- A cover for the wheel carrier on one short side of a grid robot; it rides on the carrier.
- Datum: x to the right from the middle, seen from outside, y outward from the carrier's lower plate, z with the wheel axles at 65.
- Wheels: 160 diameter at x = ±195, out to y = 39.
- Measuring wheel: 56 diameter at x = −83, z = 13, from y = 19 to 35.
- Rail sensor: x = 72 to 92, z = 15 to 47, y = 0 to 11. Its lens, 6 across, looks straight down at the rail from x = 85, y = 5.5.
- M4 seats facing out: (0, 32) at y = 34; (±220, 432), (±220, 300), (0, 388) and (0, 300) at y = 31.
- The carrier's upper plate fills y = 6 to 16. It is 218 wide at z = 480 and runs on up to 500.
- Wheel leads, 5 thick, cross at (±112, 113), y = 0 to 6.
- Room: y up to 39.5; z up to 488, where a fixed cover begins at full lift.
- Indoors, dusty, no load. 400 a year.

The cover has to box in a plate that lies well behind its face, so it is a deep form: 36 mm, in 3 mm ABS, vacuum formed with 3° of draft and 14 mm edges. Its face lies at y = 37.

It is 536 mm wide and reaches z = 483, 5 mm under the fixed cover at full lift. A tongue between the wheels clears each tyre by nearly 7 mm.

Dimples 3 mm deep, eleven by four, are formed into the face. Six of them hold screws: their floors rest on the seats at y = 31, and the heads stay below the face.

The skirt is cut where something crosses it. A slot 256 mm wide and 17 deep lets the carrier's neck out at the top, and two round notches pass the wheel leads. The lower corner is routed away up to z = 46, 5 mm clear of the measuring wheel.

The lower skirt, z = 5 to 8, has a notch too: closed, it would lie right across the rail sensor's beam, and the sensor couldn't see the rail. The notch is round, 16 mm across about x = 85, and runs 12 deep from the open edge, to y = 13. Its edges stay over 4 mm clear of the beam.

CAD program (FreeCAD, mm):

```python
"""Notched end cover. Program x is the brief's x, program y its z; program z = 0, the open edge, lies at the brief's y = 1."""

import math
import FreeCAD as App
import Part
from FreeCAD import Vector

X, Z = Vector(1, 0, 0), Vector(0, 0, 1)
CLEAR = {3: 3.4, 4: 4.5, 5: 5.5, 6: 6.6, 8: 9.0, 16: 16.5}


def mirrored(half):
    """A symmetric outline from the corners of its +x half."""
    return [*half, *((-c[0], *c[1:]) for c in reversed(half))]


WHEEL_Z = 65  # with the carrier down
SKIN = 3
DRAFT = 3
COVER_V = 40  # length of the measuring wheel's cut, which goes right through the cover
LOWER, LOWER_DEPTH, LOWER_EDGE = mirrored([(107, 5, 20), (110, 159, 78), (268, 159, 28), (268, 483, 30)]), 36, 14
NECK_NOTCH, LEAD_NOTCH = ((0, 480), (256, 14), 17), ((113, 115), 40, 9)  # in the skirt: place, size, depth
SENSOR_NOTCH = ((85, 7), 16, 12)  # likewise, in the lower skirt: the rail sensor looks down through it
CELL_PITCH, COLUMNS, ROWS = 44, 11, 4
DIMPLE, DIMPLE_DEPTH, DIMPLE_SLOPE, DIMPLE_TOP = 30, 3, 45, 432
DIMPLE_SCREWS = [(c * CELL_PITCH, DIMPLE_TOP - r * CELL_PITCH) for c, r in ((-5, 0), (5, 0), (0, 1), (-5, 3), (0, 3), (5, 3))]
TONGUE_SCREW = (0, 32)
TYRE_D = 160
ODOMETER_D = 56
ODOMETER_U = 83
ODOMETER_GAP = 5


def level(points, z):
    return [Vector(x, y, z) for x, y in points]


def corner_ways(corners):
    """For each corner, the directions to its neighbours and half the angle between them."""
    ways = []
    for before, here, after in zip([corners[-1], *corners], corners, [*corners[1:], corners[0]]):
        p = Vector(here[0], here[1], 0)
        a = (Vector(before[0], before[1], 0) - p).normalize()
        b = (Vector(after[0], after[1], 0) - p).normalize()
        ways.append((a, b, math.acos(a.dot(b)) / 2))
    return ways


def shrunk(corners, amount):
    """The rounded corners of a counterclockwise outline, with its sides moved in by amount."""
    moved = []
    for (x, y, radius), (a, b, half) in zip(corners, corner_ways(corners)):
        step = amount if b.cross(a).z > 0 else -amount  # inside corners move the other way
        p = Vector(x, y, 0) + (a + b).normalize() * (step / math.sin(half))
        moved.append((p.x, p.y, radius - step))
    return moved


def outline(corners, z=0):
    """A wire through corners (x, y), or (x, y, radius) where they are rounded."""
    ends = []
    for here, (a, b, half) in zip(corners, corner_ways(corners)):
        p = Vector(here[0], here[1], z)
        if len(here) < 3:
            ends.append((p, None, p))
            continue
        reach = here[2] / math.tan(half)
        ends.append((p + a * reach, p + (a + b).normalize() * (here[2] / math.sin(half) - here[2]), p + b * reach))
    edges = []
    for (start, middle, end), following in zip(ends, [*ends[1:], ends[0]]):
        if middle is not None:
            edges.append(Part.Arc(start, middle, end).toShape())
        if (following[0] - end).Length > 1e-6:
            edges.append(Part.makeLine(end, following[0]))
    return Part.Wire(edges)


def drafted(corners, depth, taper):
    """A solid that rises from z = 0 and narrows by the taper angle."""
    top = shrunk(corners, depth * math.tan(math.radians(taper)))
    return Part.makeLoft([outline(corners), outline(top, depth)], True, True)


def rods(d, length, starts):
    return [Part.makeCylinder(d / 2, length, at) for at in starts]


def cushion(corners, depth, edge, inset=0):
    """The drafted body of a formed cover, open edge on z = 0; inset by the skin, it is the room inside."""
    height = depth - inset
    body = drafted(shrunk(corners, inset), height, DRAFT)
    return body.makeFillet(edge - inset, [e for e in body.Edges if e.CenterOfMass.z > height - 0.01])


def cells(top):
    return [((c - COLUMNS // 2) * CELL_PITCH, top - r * CELL_PITCH) for r in range(ROWS) for c in range(COLUMNS)]


def lower_cover_body(inset=0):
    grow = inset * math.tan(math.radians(DIMPLE_SLOPE / 2))
    side, radius = DIMPLE / 2 + grow, 6 + grow
    dimple = drafted(mirrored([(side, -side, radius), (side, side, radius)]), DIMPLE_DEPTH, DIMPLE_SLOPE)
    dimple.rotate(Vector(0, 0, 0), X, 180)
    body = cushion(LOWER, LOWER_DEPTH, LOWER_EDGE, inset)
    return body.cut([dimple.translated(p) for p in level(cells(DIMPLE_TOP), LOWER_DEPTH - inset)])


def slot(at, size, depth):
    """An upright slot with round ends, its overall length along x."""
    (x, y), (length, width) = at, size
    r = width / 2
    half = length / 2 - r
    wire = Part.Wire([
        Part.makeLine(Vector(x - half, y - r, 0), Vector(x + half, y - r, 0)),
        Part.Arc(Vector(x + half, y - r, 0), Vector(x + half + r, y, 0), Vector(x + half, y + r, 0)).toShape(),
        Part.makeLine(Vector(x + half, y + r, 0), Vector(x - half, y + r, 0)),
        Part.Arc(Vector(x - half, y + r, 0), Vector(x - half - r, y, 0), Vector(x - half, y - r, 0)).toShape(),
    ])
    return Part.Face(wire).extrude(Z * depth)


def make_lower_end_cover():
    cover = lower_cover_body().cut(lower_cover_body(SKIN))
    cover = cover.cut(rods(CLEAR[5], LOWER_DEPTH, level([*DIMPLE_SCREWS, TONGUE_SCREW], 0)))
    cover = cover.cut(slot(*NECK_NOTCH))
    cover = cover.cut(rods(*LEAD_NOTCH[1:], level(mirrored([LEAD_NOTCH[0]]), 0)))
    cover = cover.cut(rods(*SENSOR_NOTCH[1:], level([SENSOR_NOTCH[0]], 0)))
    return cover


def odometer_notch():
    tread_z = WHEEL_Z - TYRE_D / 2
    radius, far = ODOMETER_D / 2 + ODOMETER_GAP, -ODOMETER_U - ODOMETER_D
    near, low, high = radius - ODOMETER_U, tread_z - ODOMETER_GAP, tread_z + ODOMETER_D + ODOMETER_GAP
    return Part.Face(outline([(near, low), (near, high, radius), (far, high), (far, low)]))


plain = make_lower_end_cover()
cover = plain.cut(odometer_notch().extrude(Z * COVER_V))

result = cover.removeSplitter()
Part.show(result)
```
